This part links the lever of a toolbox's draw latch to a hook on the lid, and it must also be the latch's spring. The lever has two cheeks, 12 mm over their outsides, with 3 mm holes that are open slots until the part has been laid in; lugs and pin heads beside the lever take up 17 mm of width, and the hook is 13 mm wide with a seat 3 mm across. With the latch shut, the middles of the two seats lie 27.3 mm apart, and passing dead centre adds 0.13 mm; the part should pull with about 250 N when shut, still hold if the pieces scatter by 0.3 mm, never slip out sideways, and resist rain, on 60,000 latches a year.

A nearly closed frame of spring wire hooks on and stretches in one piece. I use 2.5 mm stainless 301, which fits both seats and needs no plating. It is bent to its finished shape and stress-relieved, since the open slots mean it never has to be sprung in.

It is 26.8 mm long between seats, 0.5 mm short, so even 0.3 mm of scatter leaves some pull. I expect 250 N when shut and about 320 N at dead centre, to be tested. Each leg then bends its corner with 160 N × 6.6 mm / 1.53 mm³ = 690 MPa, and more at the inside of the bend, which is why the wire must be hard.

The legs are 24 mm apart, clearing the pin heads by 2.2 mm a side. The ends reach to 1.3 mm from the middle, so they would need 4.7 mm of sideways travel to escape. The corners have a 5 mm radius on the wire's middle.

CAD program (FreeCAD, mm):

```python
"""Loop."""

import FreeCAD as App
import Part
from FreeCAD import Vector
from math import hypot, radians, sin, tan

COAT = 0.07
THICK = 1.21
PIN_H = 5
PIN_PLAY = 0.2
LEVER_W = 12
SEAT = (19, 3.7)
LOOP_D, LOOP_W, LOOP_R = 2.5, 24, 5  # spring wire, on its middle
LOOP_GAP, LOOP_HOOK = 2.6, 2  # its ends reach to the middle of the lever, hooked by so many degrees that they lie about square under the pull
LOOP_HOLE, LOOP_HOLE_D = (-8.5, -1.2), 3  # 12 degrees past dead centre when the lever is down
CRANK = (LOOP_HOLE[0] + (LOOP_HOLE_D - LOOP_D) / 2, LOOP_HOLE[1])  # the loop's ends bear on the top of their holes
PRELOAD = 0.5  # the pieces scatter by 0.3; the loop is so much too short on the coated box, and pulls the lid down with about 250 N
LOOP_L = hypot(SEAT[0] - CRANK[0], SEAT[1] - PIN_H - CRANK[1]) + 2 * COAT - PIN_PLAY / 2 - PRELOAD


def both_sides(corners):
    """The corners, and back along their mirror image about x = 0."""
    return corners + [(-x, y) for x, y in reversed(corners) if x]


def loop_corners():
    """The loop hangs toward -y from its ends."""
    on_end = lambda x: (x, (x - (LEVER_W - THICK) / 2) * tan(radians(LOOP_HOOK)))
    return both_sides([on_end(LOOP_GAP / 2), on_end(LOOP_W / 2), (LOOP_W / 2, -LOOP_L)])


def rounded_path(points, radius):
    """An open wire through the points, its inner corners rounded."""
    edges = []
    start = points[0]
    for before, corner, after in zip(points, points[1:], points[2:]):
        u = (before - corner).normalize()
        v = (after - corner).normalize()
        half = u.getAngle(v) / 2
        a = corner + u * (radius / tan(half))
        b = corner + v * (radius / tan(half))
        middle = corner + (u + v).normalize() * (radius / sin(half) - radius)
        edges.append(Part.LineSegment(start, a).toShape())
        edges.append(Part.Arc(a, middle, b).toShape())
        start = b
    edges.append(Part.LineSegment(start, points[-1]).toShape())
    return Part.Wire(edges)


d = LOOP_D
corners = [Vector(x, y, 0) for x, y in loop_corners()]

path = rounded_path(corners, LOOP_R)
profile = Part.Wire(Part.makeCircle(d / 2, corners[0], corners[1] - corners[0]))

result = path.makePipeShell([profile], True, False)
Part.show(result)
```
